- Joins a small DC motor to its spur gearbox and holds the rear ends of the gearbox's shafts.
- Datum: motor axis, z = 0 at the motor's face, y toward the output shaft.
- Motor: 8 mm boss, 1.5 high; two M3 threads, 2 mm deep, at radius 8.5, at 40° and 220°. A 7.3 mm pinion is already on its shaft when this part goes on.
- Two 2.5 mm steel axles, held fast here, at (9.49, -0.34) and (4.45, -8.39). Clusters on them start at z = 3.45 and 7.1, each with a 4.55 mm bronze end inside a steel wheel. The first wheel, 13.7 mm across, fills z = 3.45 to 5.85.
- Output shaft tail: 2.97 mm, at (0, 7), from z = 0.5; it turns here with 91 N on it when someone leans on the machine.
- Housing: 37 mm outside, 35 mm bore, starts at z = 1.8; two M2x20 screws come through it at radius 15, at 37° and 217°.
- 4,000 a year.

Everything that sets the gears' centres meets in this plate, so its accurate holes are machined in one set-up, in a zinc die casting that brings the pads and the motor screws' countersinks for nothing.

The first wheel passes over one motor screw with 0.45 mm to spare above the 3 mm plate. The screws are therefore countersunk, with their heads 0.1 mm below the surface. The 8.03 mm centre hole locates the motor's boss and lets the fitted pinion through.

The axles press into 2.48 mm holes. Round them stand pads 0.25 and 3.9 mm high, which stop the clusters with 0.2 mm of play. At 4.4 mm across they touch only the bronze ends. The tall one also has to pass the first wheel, and clears it by about 0.25 mm.

The shaft's tail runs straight in a 3 mm reamed hole: 91 N on about 5.6 mm² is 16 N/mm², and only while someone leans on the machine. A 1.8 mm flange and a 34.8 mm spigot close the housing.

The model, in FreeCAD:

```python
"""Gearbox plate."""

import math
import FreeCAD as App
import Part
from FreeCAD import Vector

M3_CLEAR = 3.4
M2 = 2
BOX_D = 37
SHAFT_OFFSET = 7
REAR_T, REAR_FLANGE_T, REAR_SPIGOT_D = 3, 1.8, 34.8
TIE_R = 15
TIE_ANGLES = (37, 217)
PAD_D = 4.4
MODULE = 0.5
PINION_TEETH, WHEEL_TEETH, OUTPUT_TEETH = 12, 26, 36  # (26/12)^3 x 36/12 = 30.5 : 1
AXLE_PRESS_D = 2.48
CLUSTER_ZS, END_PLAY = (3.45, 7.1, 10.75), 0.2  # play to each cast thrust pad
TAIL_BORE = 3
LEAD_IN = 0.3
MOTOR_PILOT_D = 8.03
MOTOR_SCREW_R, MOTOR_SCREW_ANGLES, CSK_D, CSK_SUNK = 8.5, (40, 220), 5.5, 0.1  # countersunk, since the first wheel passes over one head


def polar(r, angle):
    return r * math.cos(math.radians(angle)), r * math.sin(math.radians(angle))


def slope(length, angle):
    return length * math.tan(math.radians(angle))


STAGE_SPAN = MODULE * (PINION_TEETH + WHEEL_TEETH) / 2
OUTPUT_SPAN = MODULE * (PINION_TEETH + OUTPUT_TEETH) / 2
AXLE_ANGLE = math.degrees(math.asin((STAGE_SPAN**2 + SHAFT_OFFSET**2 - OUTPUT_SPAN**2) / (2 * STAGE_SPAN * SHAFT_OFFSET)))
OUTPUT_AXIS = (0, SHAFT_OFFSET)
AXLE_A, AXLE_B = polar(STAGE_SPAN, AXLE_ANGLE), polar(STAGE_SPAN, AXLE_ANGLE - 60)
PAD_TOPS = [(*at, z - END_PLAY) for at, z in zip((AXLE_A, AXLE_B), CLUSTER_ZS)]
TIE_POINTS = [polar(TIE_R, a) for a in TIE_ANGLES]
MOTOR_SCREWS = [polar(MOTOR_SCREW_R, a) for a in MOTOR_SCREW_ANGLES]


def turned(points):
    """A solid of revolution about z from its (radius, height) outline."""
    outline = Part.makePolygon([Vector(r, 0, z) for r, z in points + points[:1]])
    return Part.Face(outline).revolve(Vector(0, 0, 0), Vector(0, 0, 1), 360)


def bore(d, length, chamfer):
    """A hole from z = 0 up, with a lead-in at both ends."""
    r = d / 2
    return turned([(0, 0), (r + chamfer, 0), (r, chamfer), (r, length - chamfer), (r + chamfer, length), (0, length)])


def countersunk_hole(d, x, y, top):
    """A through hole from z = 0 up, with a lead-in at the top."""
    r = d / 2
    hole = turned([(0, 0), (r, 0), (r, top - LEAD_IN), (r + LEAD_IN, top), (0, top)])
    return hole.translated(Vector(x, y, 0))


def gearbox_plate_casting():
    r, spigot, mouth = BOX_D / 2, REAR_SPIGOT_D / 2, CSK_D / 2 + CSK_SUNK
    land = REAR_T - mouth + M3_CLEAR / 2
    casting = turned([(0, 0), (r - 0.1, 0), (r, REAR_FLANGE_T), (spigot, REAR_FLANGE_T), (spigot - 0.03, REAR_T - LEAD_IN), (spigot - LEAD_IN, REAR_T), (0, REAR_T)])
    for x, y, z in PAD_TOPS:
        height = z - REAR_T
        casting = casting.fuse(Part.makeCone(PAD_D / 2 + slope(height, 3), PAD_D / 2, height, Vector(x, y, REAR_T)))
    screw_hole = turned([(0, 0), (M3_CLEAR / 2 - slope(land, 3), 0), (M3_CLEAR / 2, land), (mouth, REAR_T), (0, REAR_T)])
    return casting.cut([screw_hole.translated(Vector(x, y, 0)) for x, y in MOTOR_SCREWS]).removeSplitter()


holes = [bore(MOTOR_PILOT_D, REAR_T, LEAD_IN)]
holes += [countersunk_hole(AXLE_PRESS_D, x, y, z) for x, y, z in PAD_TOPS]
holes.append(countersunk_hole(TAIL_BORE, *OUTPUT_AXIS, REAR_T))
holes += [Part.makeCylinder(M2 / 2, REAR_T, Vector(x, y, 0)) for x, y in TIE_POINTS]
plate = gearbox_plate_casting().cut(holes).removeSplitter()

result = plate
Part.show(result)
```
